In a rover's body, an upright post carries the bar that balances its two suspension beams. The floor is only 4 mm aluminium sheet. Something has to stand between post and floor and spread the post's load.

Requirements, from the post's axis at the floor's top:

- Post: round foot, 44 mm across and 6 mm thick, with four M5 threads on a 32 mm circle, at 45° to the rover's length. The floor has 5.5 mm holes below them.
- Floor: further 5.5 mm holes 55 and 175 mm forward, 15 mm to each side.
- Load: 1,370 N forward or back, 28 mm above the floor, when someone leans on the body.
- Room: openings in the floor begin 28 mm behind, 238 mm in front and 146 mm to each side.
- All screws enter from below.

Two are needed a year.

The load tips the post with 1,370 × 28 = 38 N·m. On its own 44 mm foot, whose edge is 33 mm from the far screws, the post would pry at the sheet with about 1,150 N. A long bar lowers that: from its rear edge to the farthest screws it measures 198 mm, so the force falls to about 190 N.

I saw it from 50 x 8 mm flat bar in 6061-T6, 210 mm long. It reaches 23 mm behind the axis, 5 mm short of the opening there, and 187 mm forward.

The post's four holes are plain, 5.5 mm, so its screws clamp floor, bar and foot together. The other four are tapped M5 through the 8 mm, enough thread to need no nuts. Across two of the post's holes, 39 mm of width remains: 38,000 / (39 × 8² / 6) = 91 MPa, even if that section took the whole moment.

The model, in FreeCAD:

```python
"""Post bearer.

The origin is the bar's centre, 82 mm forward of the post's axis and 4 mm above the floor's top. Forward is -y, and z is up.
"""

import math
import FreeCAD as App
import Part
from FreeCAD import Vector

CLEAR = {2.5: 2.9, 3: 3.4, 4: 4.5, 5: 5.5, 6: 6.6, 8: 9}


def ring(pcd, count, first=0):
    """Points on a bolt circle."""
    angles = [math.radians(first + 360 * k / count) for k in range(count)]
    return [(pcd / 2 * math.cos(a), pcd / 2 * math.sin(a)) for a in angles]


def both(*values):
    return [side * v for v in values for side in (-1, 1)]


LINK_L = 105
BEARER_W, BEARER_L, BEARER_T, BEARER_NOSE = 50, 210, 8, 23  # the nose reaches past the post's axis
BEARER_Y = LINK_L + BEARER_NOSE - BEARER_L / 2
BEARER_SCREWS = [(x, y) for x in both(15) for y in (-70, 50)]
BAR_POST_PCD = 32
BAR_POST_SCREWS = [(x, LINK_L + y) for x, y in ring(BAR_POST_PCD, 4, 45)]
BEARER_HOLES = [
    (CLEAR[5], [Vector(x, y - BEARER_Y, -BEARER_T / 2) for x, y in BAR_POST_SCREWS]),
    (5, [Vector(x, y - BEARER_Y, -BEARER_T / 2) for x, y in BEARER_SCREWS]),
]


def drills(table):
    """The solids that a table of holes takes out."""
    return [Part.makeCylinder(d / 2, BEARER_T, p) for d, points in table for p in points]


part = Part.makeBox(BEARER_W, BEARER_L, BEARER_T, Vector(-BEARER_W / 2, -BEARER_L / 2, -BEARER_T / 2))
result = part.cut(drills(BEARER_HOLES))
Part.show(result)
```
